- Stops an encoder's body from turning, while the body follows the motor shaft along the axis by 0.5 mm either way. 5,000 a year.
- Datum: the encoder's front face, z = 0, shaft end toward +z.
- Encoder: 37 mm diameter, lying behind z = 0, with M2.5 threads at y = ±13. Its shaft, 12 mm across, turns in the middle.
- Fixed side: two bosses at x = ±29, y = 0, faces at z = -4 looking rearward, each with an M3 thread.
- In front, a bearing hub begins at z = 4.
- The encoder's angle must be adjustable by at least 4 degrees each way at assembly.
- Play in rotation would show up as position error.
- Dry, up to about 100 °C.

Thin sheet is stiff in its own plane and soft across it, which is exactly the wanted behaviour. The support is 301 spring steel, 0.3 mm thick, blanked in a compound die and then bent.

Only a middle strip, 16 mm wide, lies on the encoder and takes the two M2.5 screws. Beyond it both halves rise at 4 degrees. At the encoder's rim they stand 0.73 mm clear, so the body can move 0.5 mm forward without touching them. A flat plate would lie on the face and could flex one way only.

At x = 21.5 the wings step back past the encoder's side, 3 mm clear of it, and end on the bosses. They are 16 mm wide to stay stiff in rotation.

The M3 slots are 5 mm between centres, which gives 2.5 mm at a 29 mm radius, or 4.9 degrees each way. A 14 mm hole clears the shaft.

The model, in CadQuery:

```python
"""Torque support. Stiff about the axis, soft along it. Only the middle strip lies on the encoder, at z = 0, so it gives both ways;
the wings step back to the two fixed bosses. SUPPORT_Z and ENCODER_FRONT alone are measured from the motor's mounting face."""

import math
import cadquery as cq

SUPPORT_X = 29
SUPPORT_Z = -164
ENCODER_FRONT = -160
SUPPORT_T, SUPPORT_BEND, SUPPORT_OD, SUPPORT_ID, SUPPORT_W = 0.3, 1.2, 35, 14, 16
SUPPORT_FOOT, SUPPORT_RISE = 8, 4  # half width of the strip that lies on the encoder; beyond it both halves rise clear at this angle
SUPPORT_LEG, SUPPORT_TIP, SUPPORT_SCREW_Y, SUPPORT_SLOT = 21.5, 34, 13, 5


def lean(length, angle):
    return abs(length) * math.tan(math.radians(angle))


def outline(points):
    """A closed sketch through (u, v) or (u, v, corner radius)."""
    corners = [p[:2] for p in points]
    sketch = cq.Sketch().polygon(corners + corners[:1])
    for u, v, radius in (p for p in points if len(p) == 3):
        sketch = sketch.reset().vertices(cq.selectors.NearestToPointSelector((u, v, 0))).fillet(radius)
    return sketch.reset()


SUPPORT_DROP = ENCODER_FRONT - SUPPORT_Z + SUPPORT_T
SUPPORT_CREST = lean(SUPPORT_LEG - SUPPORT_FOOT, SUPPORT_RISE)
SUPPORT_HOLE, SUPPORT_SLOT_W, SUPPORT_CORNER = 2.9, 3.4, 3


def support_plan(tip):
    """Corners of the middle plate and of two wings that end at x = tip."""
    quarter = [(tip, SUPPORT_W / 2, SUPPORT_CORNER), (SUPPORT_OD / 2, SUPPORT_W / 2, 2), (SUPPORT_W / 2, SUPPORT_OD / 2, 10)]
    half = quarter + [(-x, y, r) for x, y, r in quarter[::-1]]
    return half + [(-x, -y, r) for x, y, r in half]


t, low, inner, outer = SUPPORT_T, -SUPPORT_DROP, SUPPORT_BEND, SUPPORT_BEND + SUPPORT_T
crease = SUPPORT_FOOT - lean(t, SUPPORT_RISE / 2)
upper = [(crease, t, inner), (SUPPORT_LEG + t, t + lean(SUPPORT_LEG + t - crease, SUPPORT_RISE), outer), (SUPPORT_LEG + t, low + t, inner), (SUPPORT_TIP, low + t)]
lower = [(SUPPORT_TIP, low), (SUPPORT_LEG, low, outer), (SUPPORT_LEG, SUPPORT_CREST, inner), (SUPPORT_FOOT, 0, outer)]
side = upper + lower

strip = (
    cq.Workplane("XZ")
    .placeSketch(outline(side + [(-x, *rest) for x, *rest in side[::-1]]))
    .extrude(SUPPORT_OD / 2 + 1, both=True)
)
plan = cq.Workplane("XY").placeSketch(outline(support_plan(SUPPORT_TIP))).extrude(2 * SUPPORT_DROP, both=True)
holes = (
    cq.Workplane("XY")
    .circle(SUPPORT_ID / 2)
    .pushPoints([(0, SUPPORT_SCREW_Y), (0, -SUPPORT_SCREW_Y)])
    .circle(SUPPORT_HOLE / 2)
    .pushPoints([(SUPPORT_X, 0), (-SUPPORT_X, 0)])
    .slot2D(SUPPORT_SLOT + SUPPORT_SLOT_W, SUPPORT_SLOT_W, 90)
    .extrude(2 * SUPPORT_DROP, both=True)
)
support = strip.intersect(plan).cut(holes)

result = support
```
